The controls of a driverless cart need a floor between two 28 mm pipes that run fore and aft. The datum is the cart's centre line above its rear cross pipe, with y forward. The pipes are at x ±280 mm with their tops level, and are free of joints from y 59 to 361.

- Mounting rail: screws 380 mm apart about (-45, 305).
- Two motor drivers: screws 110 mm apart about (-75, 155) and (50, 155).
- Six wiring ducts, two cable combs and a hood also screw on, all with M4 screws.
- Cables drop through at (-75, 216), (70, 216) and (100, 99.5).
- Two upright springs, 22 mm outside, pass at x ±22, y 40.

The equipment weighs about 4 kg. Nobody can reach the underside once the floor is in the cart. It is used indoors in the dry, and 20 are made a year.

With 4 kg to carry, a flat 3 mm sheet of 5052 is enough. With its own weight, 54 N spread over the 560 mm span sags about 2.6 mm (5 × 54 × 560³ / (384 × 70,000 × 666)). That is harmless to wiring, so there are no stiffening bends and the part is only laser cut and powder coated.

The main area is 504 mm wide. Ears reach x ±312 over the pipes and take M6 saddle clamps at y 90 and 280. They stay 5 mm clear of the joints at both ends.

The underside is out of reach, so 26 holes of 5.4 mm take self-clinching M4 nuts, and every device can be changed from above. Three 20 mm holes take rubber grommets for the cables. A notch 96 mm wide in the rear edge, reaching y 60, clears the springs by 9 mm in front and 15 mm at the sides.

The model, in FreeCAD:

```python
"""Deck."""

import FreeCAD as App
import Part
from FreeCAD import Vector

LANE_X = 280
SADDLE_PITCH = 44
CLEAR = {3: 3.4, 4: 4.5, 5: 5.5, 6: 6.6, 8: 9, 10: 11}  # ISO 273 clearance holes
CLINCH = {4: (5.4, 7.9, 2), 6: (8.7, 11, 4)}  # self-clinching nuts: hole, body and its height
TAB_W = 84
TAB_REACH = 60
DECK_T, DECK_Y, DECK_EAR, DECK_HALF, DECK_SADDLES = 3, (22, 356), 26, 252, (90, 280)
DUCT = 40
LONG_DUCT = 180
SHORT_DUCT = 90
DUCT_SCREW = 15
CROSS_DUCT_X, CROSS_DUCT_Y = 160, DECK_Y[0] + DUCT / 2
LONG_DUCT_X, SHORT_DUCT_X = (-227.5, -167.5), (137.5, 197.5)  # each faces a slot of a cross duct
DIN_X = -45
DIN_Y = 305
DIN_SCREWS = 380
DRIVER, DRIVER_AT, DRIVER_EAR = (100, 70, 32), ((-75, 155), (50, 155)), 9
DECK_GROMMETS = ((-75, 216), (70, 216), (100, 99.5))  # left drive, right drive, tag reader
GROMMET_HOLE = 20
HOOD_HALF = 247
HOOD_LEG_Y = 328
HOOD_SCREWS = (13, 32)
REST_X = (25, 128)
REST_Y = 210
REST_SCREWS = (12, 14)


def grid(across, along):
    return [(i * across / 2, j * along / 2) for i in (-1, 1) for j in (-1, 1)]


def pair(x, y, across=0, along=0):
    return [(x + s * across / 2, y + s * along / 2) for s in (-1, 1)]


def ducts():
    """Middle, length and turn of each wiring duct."""
    start = DECK_Y[0] + DUCT
    return [*(((side * CROSS_DUCT_X, CROSS_DUCT_Y), LONG_DUCT, 0) for side in (-1, 1)),
            *(((x, start + LONG_DUCT / 2), LONG_DUCT, 90) for x in LONG_DUCT_X),
            *(((x, start + SHORT_DUCT / 2), SHORT_DUCT, 90) for x in SHORT_DUCT_X)]


def duct_screws():
    return [p for at, length, turn in ducts() for p in pair(*at, **{"along" if turn else "across": length - 2 * DUCT_SCREW})]


def driver_screws():
    return [p for at in DRIVER_AT for p in pair(*at, across=DRIVER[0] + DRIVER_EAR + 1)]


def din_screws():
    return pair(DIN_X, DIN_Y, across=DIN_SCREWS)


def hood_screws(way=1):
    """In the legs' feet, or with -1 in their heads."""
    return [(x, HOOD_LEG_Y + y) for x, y in grid(2 * (HOOD_HALF + way * HOOD_SCREWS[0]), HOOD_SCREWS[1])]


def rest_screws(x):
    return pair(x + REST_SCREWS[0], REST_Y, along=REST_SCREWS[1])


def deck_nuts():
    return [*duct_screws(), *driver_screws(), *din_screws(), *hood_screws(), *(p for x in REST_X for p in rest_screws(x))]


def holes(points, diameter):
    return [Part.makeCylinder(diameter / 2, DECK_T + 2, Vector(x, y, -1)) for x, y in points]


rear, front = DECK_Y
deck = Part.makeBox(2 * DECK_HALF, front - rear, DECK_T, Vector(-DECK_HALF, rear, 0))
ear_w = 2 * LANE_X + SADDLE_PITCH + 20
for y, end in zip(DECK_SADDLES, (DECK_SADDLES[0] + DECK_EAR, front)):
    deck = deck.fuse(Part.makeBox(ear_w, end - y + DECK_EAR, DECK_T, Vector(-ear_w / 2, y - DECK_EAR, 0)))
notch_w = TAB_W + 12
deck = deck.cut(Part.makeBox(notch_w, TAB_REACH - rear + 10, DECK_T + 2, Vector(-notch_w / 2, rear - 10, -1)))  # the centre caster's springs pass here
deck = deck.removeSplitter()
deck = deck.makeFillet(4, [e for e in deck.Edges if e.BoundBox.ZLength > DECK_T / 2])

saddle_screws = [p for side in (-1, 1) for y in DECK_SADDLES for p in pair(side * LANE_X, y, across=SADDLE_PITCH)]
deck = deck.cut(holes(saddle_screws, CLEAR[6])
                + holes(deck_nuts(), CLINCH[4][0])
                + holes(DECK_GROMMETS, GROMMET_HOLE))

result = deck
Part.show(result)
```
